- A level shelf in a toy oven holds toy pans and also stops the oven door as it shuts.
- It spans two 9 mm uprights with faces 249 mm apart. Either may be grooved up to 4 mm deep at shelf level, and screws may pass through both.
- Measured back from the uprights' front edges: the shut door's inner face is at 10.5 mm, the back panel at 300.75 mm.
- The door is hinged at the right. Its free edge is 3 mm from the left upright.
- A window pane with its screws stands 4.5 mm behind the door's inner face, over the middle 198 mm of the bay.
- Load: 20 N of pans, and a passing 200 N from a child's hand or knee.
- Dry room, wiped clean.
- 10,000 a year.

The shelf must bear 200 N and meet the door without touching its window. It is routed from 9 mm MDF and painted.

With 200 N in mid-span, and only a 100 mm strip helping, the stress is 200 x 249 / 4 over 100 x 9² / 6, or 9.2 MPa. MDF bears that.

The board is 257 mm long, so 4 mm at each end rests in the uprights. Two pilot holes per end, 21 mm deep, take screws that hold it there.

The main front edge lies 8.5 mm behind the door, which leaves 4 mm to the window's screw heads. At the left an ear comes forward to the door's inner face. It shows for 20 mm beside the upright and ends 5.5 mm short of the pane. There it meets the door near its free edge, where the stopping force is least.

Corners have a 4 mm radius and edges 1.5 mm.

The model, in OpenSCAD:

```openscad
/*
Oven shelf.

The origin is midway between the uprights, 154 mm behind their front edges, at half the board's thickness; +Y points to the back.
*/

$fn = 96;

T = 9;
EASE = 1.5;
CORNER = 4;
WIDTH = 525;
DEPTH = 308;
SHELF_SET = 19;
GROOVE_D = 4;  // depth of the uprights' grooves that carry the shelf
SHELF_D = 245;  // the shelf, and its ear that stops the oven door
EAR_W = 20;
DOOR_SET = 1.5;
SHELF_SCREW_Y = [-85, 60];
PILOT3 = 2;
LONG_PILOT = 17;
FRONT = -DEPTH / 2;
BAY = (WIDTH - 3 * T) / 2;
HOUSED_W = BAY + 2 * GROOVE_D;
PIVOT_Y = FRONT + DOOR_SET + T / 2;
PAIR = [-1, 1];

left = -HOUSED_W / 2;
ear = EAR_W - BAY / 2;
ear_y = PIVOT_Y + T / 2;
front = FRONT + SHELF_SET;
rear = front + SHELF_D;
corner_steps = 12;  // facets in a quarter turn
ease_steps = 8;
eps = 0.01;

// corner arcs, counterclockwise round the board: centre, start angle, turn (-1 for the inner corner)
corners = [
    [[left + CORNER, ear_y + CORNER], 180, 1],
    [[ear - CORNER, ear_y + CORNER], 270, 1],
    [[ear + CORNER, front - CORNER], 180, -1],
    [[-left - CORNER, front + CORNER], 270, 1],
    [[-left - CORNER, rear - CORNER], 0, 1],
    [[left + CORNER, rear - CORNER], 90, 1]
];

// the board's outline, moved inwards by inset, at height z
function outline(inset, z) = [
    for (c = corners, k = [0 : corner_steps])
        let (a = c[1] + c[2] * 90 * k / corner_steps, r = CORNER - c[2] * inset)
            [c[0][0] + r * cos(a), c[0][1] + r * sin(a), z]
];

// board with round corners and eased edges
module board() {
    // from the bottom face to the top face
    rings = [
        for (i = PAIR, k = [0 : ease_steps])
            let (a = 90 * (i < 0 ? k : ease_steps - k) / ease_steps)
                outline(EASE * (1 - sin(a)), i * (T / 2 - EASE + EASE * cos(a)))
    ];
    n = len(rings[0]);
    last = len(rings) - 1;

    polyhedron(
        points = [for (ring = rings, p = ring) p],
        faces = concat(
            [[for (i = [0 : n - 1]) i]],
            [[for (i = [n - 1 : -1 : 0]) last * n + i]],
            [for (k = [0 : last - 1], i = [0 : n - 1])
                [k * n + i, (k + 1) * n + i, (k + 1) * n + (i + 1) % n]],
            [for (k = [0 : last - 1], i = [0 : n - 1])
                [k * n + i, (k + 1) * n + (i + 1) % n, k * n + (i + 1) % n]]
        ),
        convexity = 4
    );
}

module pilots() {
    for (i = PAIR, y = SHELF_SCREW_Y)
        translate([i * (left - eps), y, 0])
            rotate([0, i * 90, 0])
                cylinder(h = LONG_PILOT + GROOVE_D + eps, d = PILOT3);
}

module shelf() {
    difference() {
        board();
        pilots();
    }
}

shelf();
```
